Between a robot's roll drive and its bending head sits the wrist body. Datum: where roll and bend axes cross; x left along the bend axis, y rearward, in mm.
- Roll drive: output face at y 234, 168 across; 80 spigot 4 high, sixteen M8 on a 150 circle, driven from the front.
- Two shaft bearings, 80 × 21, between y 150 and 230.
- Bend drive: output face at x −46; 80 spigot, six M12, two 10 mm dowels.
- At x 58: a shaft seal 80 × 8, and behind it a bearing 78 × 10.
- Mitre gears 71 across turn inside, on both axes.
- The head bends ±125°. The nearest corner of its body lies 110 ahead of the bend axis and 71 off the head's centreline. A gear boss in its left arm, round an axis parallel to the bend axis and 100 ahead of it, is 54 across at x 4 and 74 from x 22 outward.
- Load: 2,060 N, 647 ahead of the bend axis; peaks 2.4 times that.
- Grease-tight. Quantity: 1,500 yearly.

The bend sets the neck's size. At 125° the head's corner passes 49 mm from the roll axis, about 121 mm behind the bend axis. So the neck is 93 mm across up to y 124, which leaves 3 mm, and only then widens to 130 round the bearings. Inside, a 75 mm bore clears the gears by 2 mm a side.

That leaves a 9 mm wall. The payload bends it with 2,060 × 0.77 = 1,590 N m; over 45,600 mm³ that is 35 MPa, or 84 at peak. Ductile iron takes this, and a cored sand casting gives the crossing tubes in one piece.

The rear flange is 18 mm thick and faced on its front, so the M8 heads sit flat. The cross barrel is 132 mm on the drive side and 116 on the bearing side, where the head's gear boss passes 63 mm from the bend axis: that leaves 5 mm. Both drive faces have an O-ring groove in the bore's corner. Tapped ports let grease in and out.

The model, in FreeCAD:

```python
"""Wrist body."""

import math
import FreeCAD as App
import Part
from FreeCAD import Vector

DOWN, LEFT, RIGHT, FRONT, REAR = (0, 0, -1), (1, 0, 0), (-1, 0, 0), (0, -1, 0), (0, 1, 0)
ACROSS = {DOWN: LEFT, LEFT: REAR, RIGHT: FRONT, FRONT: LEFT, REAR: RIGHT}


def facing(way, x=0, y=0, z=0):
    """A place whose z looks that way."""
    x_dir, z_dir = Vector(*ACROSS[way]), Vector(*way)
    return App.Placement(Vector(x, y, z), App.Rotation(x_dir, z_dir.cross(x_dir), z_dir, "ZXY"))


def pos(x, y, z=0):
    return App.Placement(Vector(x, y, z), App.Rotation())


def rot(axis, angle):
    return App.Placement(Vector(0, 0, 0), App.Rotation(axis, angle))


def spots(place, points):
    return [place * pos(*p) for p in points]


def polar(radius, angle):
    return radius * math.cos(math.radians(angle)), radius * math.sin(math.radians(angle))


def turned_over(places):
    return [p * rot(Vector(1, 0, 0), 180) for p in places]


PITCH = {12: 1.75}
TAP_DRILL = {6: 5, 12: 10.2}
CLEAR = {8: 9}  # ISO 273, medium
DRILL_POINT, TAP_RUN_OUT = 0.3, 2.5  # in diameters and in pitches
STOCK, BORE_STOCK = 3, 5  # on cast faces, and on the diameter of cored bores
LEAD_IN = 0.8
RING_GRIP = 0.01
PILOT_GROOVE = 2.1
DOWEL_D = 10
DOWEL_LONG = 24
DOWEL_OUT = 10
MARK = (3, 2)  # drilled witness marks; a pair lines up at each axis's zero
FOREARM = 1280
FOREARM_JOINT = 224  # ahead of the elbow's axis
J4R_HUB, J4R_FOOT, J4R_OUT_SCREW = 168, 58, 8
J5R_HUB, J5R_PILOT, J5R_OUT_SCREW = 150, 80, 12
REDUCER_PILOT_HIGH = 4
CRANKS = 3
NECK_BEARING_OD = 80  # 6307
YOKE_BEARING_OD, YOKE_BEARING_WIDTH = 78, 10  # 6812
YOKE_SEAL_OD, YOKE_SEAL_WIDTH = 80, 8  # type AS


def post_size(hub):
    """Radius and half length of the posts that join a reducer's two carrier plates."""
    return round(0.33 * hub), round(0.072 * hub)


def j4_output_circle(place):
    # a straight driver passes the wrist's barrel
    return spots(place, [polar(75, side * a) for a in (9, 27, 62, 79, 96, 137, 154, 171) for side in (1, -1)])


def j5_output_circle(place):
    # screws pass through the posts
    radius, half = post_size(J5R_HUB)
    return [place * rot(Vector(0, 0, 1), 60 + 120 * k) * pos(radius, side * half) for k in range(CRANKS) for side in (1, -1)]


def dowel_places(place):
    """The small output face needs dowels beside its screws' friction to carry the peak torque."""
    return spots(place, [polar(53, a) for a in (120, 240)])


FOREARM_LONG = 764
NECK_LONG = FOREARM - FOREARM_JOINT - FOREARM_LONG - J4R_FOOT
NECK_FLANGE, NECK_SEAT, BARREL_D, BARREL_HALF = 18, 84, 132, 46
BARREL_LEFT, BARREL_WAIST = 58, 116
BARREL = [(0, -BARREL_HALF - STOCK), (BARREL_D, -BARREL_HALF - STOCK), (BARREL_D, 5), (BARREL_WAIST, 18),
          (BARREL_WAIST, BARREL_LEFT + STOCK), (0, BARREL_LEFT + STOCK)]
BARREL_PAD = (-24, 0, -12, 24, 56, 69)
NECK = [(0, 0), (93, 0), (93, 124), (104, 150), (130, 188), (130, NECK_LONG - NECK_FLANGE - STOCK),
        (J4R_HUB, NECK_LONG - NECK_FLANGE - STOCK), (J4R_HUB, NECK_LONG + STOCK), (0, NECK_LONG + STOCK)]
SCREW_FACE = facing(FRONT, 0, NECK_LONG - NECK_FLANGE)  # the flange is faced under the screws' heads
NECK_FACE, NECK_PORT = facing(REAR, 0, NECK_LONG), pos(0, 172, 66)
WRIST_INLET, BARREL_OUTLET = facing(DOWN, 0, 172, -66), facing(DOWN, z=-BARREL_D / 2)
J5_FACE = facing(LEFT, -BARREL_HALF)
BARREL_FACES = [facing(RIGHT, -BARREL_HALF), facing(LEFT, BARREL_LEFT)]
YOKE_SEAT = BARREL_FACES[1] * pos(0, 0, -YOKE_SEAL_WIDTH)


def block(x0, x1, y0, y1, z0, z1):
    return Part.makeBox(x1 - x0, y1 - y0, z1 - z0, Vector(x0, y0, z0))


def boss(place, d, height):
    return Part.makeCylinder(d / 2, height).transformed(place.toMatrix())


def turn(profile, place):
    """A solid of revolution about the place's z, from diameters and heights."""
    points = [Vector(d / 2, 0, z) for d, z in profile]
    section = Part.Face(Part.makePolygon(points + points[:1]))
    solid = section.revolve(Vector(0, 0, 0), Vector(0, 0, 1), 360)
    return solid.transformed(place.toMatrix())


def ring(bore, od, z0, z1):
    return [(bore, z0), (od, z0), (od, z1), (bore, z1)]


def bore_seat(mouth, d, depth, lead=LEAD_IN):
    """A bore with a lead-in at its mouth."""
    profile = [(0, 0), (d, 0), (d, depth - lead), (d + 2 * lead, depth), (0, depth)]
    return turn(profile, mouth * pos(0, 0, -depth))


def hole_sizes(d, depth, kind):
    """The drill's diameter and depth, and the depth that is tapped or reamed."""
    if kind == "tap":
        return TAP_DRILL[d], depth + TAP_RUN_OUT * PITCH[d], depth
    if kind == "port":  # a grease way, tapped at its mouth
        return TAP_DRILL[d], depth, 12
    if kind == "ream":
        return d - 0.2, depth + 0.5, depth
    return d, depth, 0


def drill(body, places, size, depth, kind):
    d, deep, finished = hole_sizes(size, depth, kind)
    if finished:
        profile = [(0, -deep - DRILL_POINT * d), (d, -deep), (d, -finished), (size, -finished), (size, 0), (0, 0)]
    else:
        profile = [(0, -deep), (d, -deep), (d, 0), (0, 0)]
    return body.cut([turn(profile, place) for place in places])


def wrist_body_casting():
    body = turn(NECK, facing(REAR))
    body = body.fuse(turn(BARREL, facing(LEFT) * rot(Vector(0, 0, 1), 180))).removeSplitter()
    body = body.fuse(block(*BARREL_PAD)).removeSplitter()
    body = body.fuse([boss(p, 32, 24) for p in turned_over([NECK_PORT, WRIST_INLET])]).removeSplitter()
    body = body.cut(boss(facing(REAR), NECK_BEARING_OD - BORE_STOCK, NECK_LONG + STOCK))
    body = body.cut(boss(YOKE_SEAT * facing(DOWN, z=-YOKE_BEARING_WIDTH - 4), J5R_PILOT - BORE_STOCK + 1, BARREL_D))
    body = body.cut(boss(facing(LEFT), YOKE_BEARING_OD - BORE_STOCK, BARREL_D))
    return body.removeSplitter()


WRIST_SEATS = [
    boss(NECK_FACE, J4R_HUB + 4, STOCK),
    bore_seat(NECK_FACE, NECK_BEARING_OD, NECK_SEAT, PILOT_GROOVE),
    boss(BARREL_FACES[0], J5R_HUB + 4, STOCK),
    bore_seat(BARREL_FACES[0], J5R_PILOT, REDUCER_PILOT_HIGH + 2, PILOT_GROOVE),
    boss(BARREL_FACES[1], BARREL_WAIST + 4, STOCK),
    bore_seat(BARREL_FACES[1], YOKE_SEAL_OD, YOKE_SEAL_WIDTH),
    bore_seat(YOKE_SEAT, YOKE_BEARING_OD - RING_GRIP, YOKE_BEARING_WIDTH),
    turn(ring(134, J4R_HUB + 4, 0, STOCK), SCREW_FACE),
]
WRIST_HOLES = [
    (j4_output_circle(SCREW_FACE), CLEAR[J4R_OUT_SCREW], NECK_FLANGE + STOCK, "clear"),
    (turned_over(j5_output_circle(J5_FACE)), J5R_OUT_SCREW, 19, "tap"),
    (turned_over(dowel_places(J5_FACE)), DOWEL_D, DOWEL_LONG - DOWEL_OUT, "ream"),
    ([WRIST_INLET, NECK_PORT, BARREL_OUTLET], 6, 32, "port"),
    ([facing(DOWN, BARREL_LEFT - 6, 0, -BARREL_WAIST / 2), facing(RIGHT, -65, 190)], *MARK, "blind"),
]

body = wrist_body_casting()
for seat in WRIST_SEATS:
    body = body.cut(seat).removeSplitter()
for holes in WRIST_HOLES:
    body = drill(body, *holes)

result = body.removeSplitter()
Part.show(result)
```
